- Joins a small robot's last reducer to its tool flange, and turns with both.
- Datum: the reducer's output face, z = 0, with z toward the tool. Angles are seen from the tool.
- Reducer output: spigot 12 across and 4 high; six M4 threads on a 22 circle from 0°; a 3 mm dowel at radius 14, at -30°, standing 4 out.
- The reducer's fixed body is 48 across and ends at z = -0.5. A fixed ring lies behind it at z = -9.
- Tool flange: 60 across, seats at z = 5.5, with a pilot 42 across and 1.5 long. Eight M3 screws on a 50 circle from 22.5° reach 4.5 past the seat, as does a 3 mm dowel at radius 25, 0°. It is hollow, 32 across, up to z = 8.
- Peak torque 23 N m, with a 6 kg payload.
- Splashes must not hit the gap round the output directly. The flange comes off for service.
- 2,000 a year.

Two bolt circles have to meet within 5.5 mm, so the hub is a thin web inside a thicker rim. The web is 3.5 mm, and six M4 screws clamp it to the reducer. At 3.75 kN each they hold 6 × 3.75 × 0.15 × 11 = 37 N m by friction, against the 23 N m peak. Their heads stand in the flange's hollow.

The rim takes the M3 threads, 5.5 mm deep. C45 suits threads this short that are used again at each service. The flange's dowel is pressed into a 3 mm hole here. The reducer's dowel gets a 3.1 mm hole, because the 12 mm bore already centres the hub.

Behind the web the rim runs on as a skirt, 49 mm inside, over the 48 mm body. It leaves 0.5 mm all round and stops 1 mm short of the fixed ring, so splashes have no straight way to the output gap.

Everything but the holes is round, so it is turned from bar, drilled and blackened.

The model, in CadQuery:

```python
"""Flange hub. z looks toward the tool, as in the brief, but the reducer's output face lies at z = 72 here, not at z = 0."""

import math
import cadquery as cq

LEAD = 0.5  # lead-in chamfer
PIN_PLAY = 0.1  # clearance of a pressed dowel in its other hole, where a pilot centres the two parts
M3_PITCH, M3_CLEAR = 0.5, 3.4
M4_CLEAR = 4.5
BODY_D, OUT_Z, SPIGOT_D = 48, 16, 12  # the short cup reducer, size 17
OUT_PCD, OUT_COUNT, OUT_START = 22, 6, 0  # its M4 output screws
DOWEL_D, DOWEL_L, DOWEL_PCD = 3, 8, 28  # one dowel clocks each unit's output, between its screws


def polar(radius, angle):
    return radius * math.cos(math.radians(angle)), radius * math.sin(math.radians(angle))


NOSE_X = 56
RING_T = 7
TOOL_D = 60
TOOL_T = 3.5
HUB_PCD, HUB_COUNT, HUB_M, HUB_START = 50, 8, 3, 22.5  # the tool flange's screws
HUB_PILOT, WEB_6 = (42, 2), 3.5  # the recess for its pilot, and the web on the reducer
TAP_DEPTH = 5.5

RING_FRONT = NOSE_X + RING_T
RING_BORE = BODY_D / 2
OUTPUT_X = NOSE_X + OUT_Z
TOOL_X = OUTPUT_X + WEB_6 + HUB_PILOT[1]
HUB_PROFILE = [
    (TOOL_D / 2, RING_FRONT + 1),
    (TOOL_D / 2, TOOL_X),
    (HUB_PILOT[0] / 2 + 0.3, TOOL_X),
    (HUB_PILOT[0] / 2, TOOL_X - 0.3),
    (HUB_PILOT[0] / 2, OUTPUT_X + WEB_6),
    (SPIGOT_D / 2, OUTPUT_X + WEB_6),
    (SPIGOT_D / 2, OUTPUT_X + LEAD),
    (SPIGOT_D / 2 + LEAD, OUTPUT_X),
    (RING_BORE + 0.5, OUTPUT_X),
    (RING_BORE + 0.5, RING_FRONT + 1),
]
OUT_DOWEL = polar(DOWEL_PCD / 2, OUT_START - 180 / OUT_COUNT)
TOOL_DOWEL = polar(HUB_PCD / 2, HUB_START - 180 / HUB_COUNT)

piece = cq.Workplane("XZ").polyline(HUB_PROFILE).close().revolve(360, (0, 0), (0, 1))

# Screw holes and dowel hole to the reducer's output
piece = (
    piece.copyWorkplane(cq.Workplane("XY", origin=(0, 0, TOOL_X)))
    .polarArray(OUT_PCD / 2, OUT_START, 360, OUT_COUNT)
    .hole(M4_CLEAR)
    .pushPoints([OUT_DOWEL])
    .hole(DOWEL_D + PIN_PLAY)
)

# Dowel hole and flange screws of the tool
piece = (
    piece.pushPoints([TOOL_DOWEL])
    .hole(DOWEL_D, DOWEL_L - TOOL_T)
    .polarArray(HUB_PCD / 2, HUB_START, 360, HUB_COUNT)
    .hole(HUB_M - M3_PITCH, TAP_DEPTH + 2 * M3_PITCH)
    .polarArray(HUB_PCD / 2, HUB_START, 360, HUB_COUNT)
    .hole(HUB_M, TAP_DEPTH)
)

result = piece
```
